- Job: spring core of a robot fish's soft tail fin. It carries the fin and drives it from side to side.
- Datum: last tail joint's axis; x aft, z up.
- Mounting block: flat seat from x = 29, z = -15 to 19, ending at x = 43, with M3 threads at x = 36, z = -6 and 10. A pad of the tail's shell clamps from the other side.
- Slot in the shell's end wall at x = 56: 1.08 mm wide, z = -14.3 to 18.3. Two loose body segments with 1.2 mm slots follow, up to x = 72; they slide on over this part's front end before the fin is mounted.
- Soft fin, moulded round this part: x = 72 to 174, 146 mm high, 2.6 mm thick in its web.
- Load: 2 N m about the axis, with the fin held anywhere, down to its tip.
- Beats at about 0.8 Hz, six hours a day, in fresh water.
- 100 a year.

The blade must flex at every beat and spring back when someone holds the fin. I cut it by laser from 0.76 mm hard 301 strip, then brush and prime it so that the silicone bonds.

The tang is 32 mm high and fits the seat with 1 mm to spare above and below. Two 3.4 mm holes take the screws. It runs back to a round palm at x = 90, inside the fin.

From the palm five fingers fan out at 0, ±26 and ±52°. They taper from 10.2 mm wide at the palm's edge to 5 mm near their ends; at that width their roots run together for the first 8 mm. They end at 64 mm from its middle, so the fin's last 20 mm stays soft. Two 6 mm holes in the palm let the silicone lock through.

Held across its tip, the fin pulls with 2 / 0.174 = 11.5 N; at those holes, 84 mm further forward, that gives about 500 MPa. Hard 301 yields above 900 MPa. A grip on one finger's end alone sets the width of the roots. An outer finger ends 129 mm aft of the axis, so it pulls with 2 / 0.129 = 15.5 N; at its root, 48 mm down the finger, that would give about 1540 MPa in 5 mm of width, and leave a bend. In 10.2 mm it gives about 760 MPa, so the finger springs back.

The model, in CadQuery:

```python
"""Fin blade. Spring steel tang and rays of the tail fin, in the fin's plane; the silicone keys through its large holes.

Here x = 0 lies 72 mm aft of the last joint's axis, and y points up.
"""

import cadquery as cq

JOINTS = [(336, 35, 50, 16.5, 0.18), (400, 35, 46.5, 18.5, 0.22), (476, 35, 37, 11.5, 0.2), (540, 30, 26.5, 3.5, 0.08)]
AXES = [j[0] for j in JOINTS]
TAIL_RINGS = (596, 604, 612)
BLADE_T = 0.76
BLADE_X = (30, 90)
BLADE_Z = (-14, 18)
BLADE_SCREW_X = 36
BLADE_SCREW_Z = (-6, 10)
FINGER_L, FINGER_W, FINGER_TURNS = 64, 5, (-52, -26, 0, 26, 52)
FINGER_ROOT_W = 12  # at the palm's middle; it leaves 10.2 at the palm's edge, for a grip on one finger's end
TAIL_FIN_X = TAIL_RINGS[-1]  # the tail fin and its blade are drawn from here
BLADE_PALM = cq.Vector(AXES[3] - TAIL_FIN_X + BLADE_X[1], sum(BLADE_Z) / 2, 0)

axis, high = AXES[3] - TAIL_FIN_X, BLADE_Z[1] - BLADE_Z[0]
x0, palm = axis + BLADE_X[0], BLADE_PALM

blade = (
    cq.Workplane("XY", origin=(0, 0, -BLADE_T / 2))
    .moveTo(x0, BLADE_Z[0])
    .lineTo(palm.x, BLADE_Z[0])
    .threePointArc((palm.x + high / 2, palm.y), (palm.x, BLADE_Z[1]))
    .lineTo(x0, BLADE_Z[1])
    .close()
    .extrude(BLADE_T)
    .edges("|Z and <X")
    .fillet(4)
)

finger = (
    cq.Workplane("XY", origin=(0, 0, -BLADE_T / 2))
    .moveTo(0, -FINGER_ROOT_W / 2)
    .lineTo(FINGER_L - FINGER_W / 2, -FINGER_W / 2)
    .threePointArc((FINGER_L, 0), (FINGER_L - FINGER_W / 2, FINGER_W / 2))
    .lineTo(0, FINGER_ROOT_W / 2)
    .close()
    .extrude(BLADE_T)
)
for turn in FINGER_TURNS:
    blade = blade.union(finger.rotate((0, 0, 0), (0, 0, 1), turn).translate(palm))

blade = (
    blade.edges("|Z")
    .filter(lambda e: e.Center().x > palm.x + 1 and (e.Center() - palm).Length < high)
    .fillet(1)  # the corners at the fingers' roots
)

blade = (
    blade.faces(">Z")
    .workplane(origin=(0, 0, 0))
    .pushPoints([(axis + BLADE_SCREW_X, z) for z in BLADE_SCREW_Z])
    .hole(2 * 1.7)
    .faces(">Z")
    .workplane(origin=(palm.x, palm.y, 0))
    .rarray(1, 14, 1, 2)
    .hole(2 * 3)
)

result = blade
```
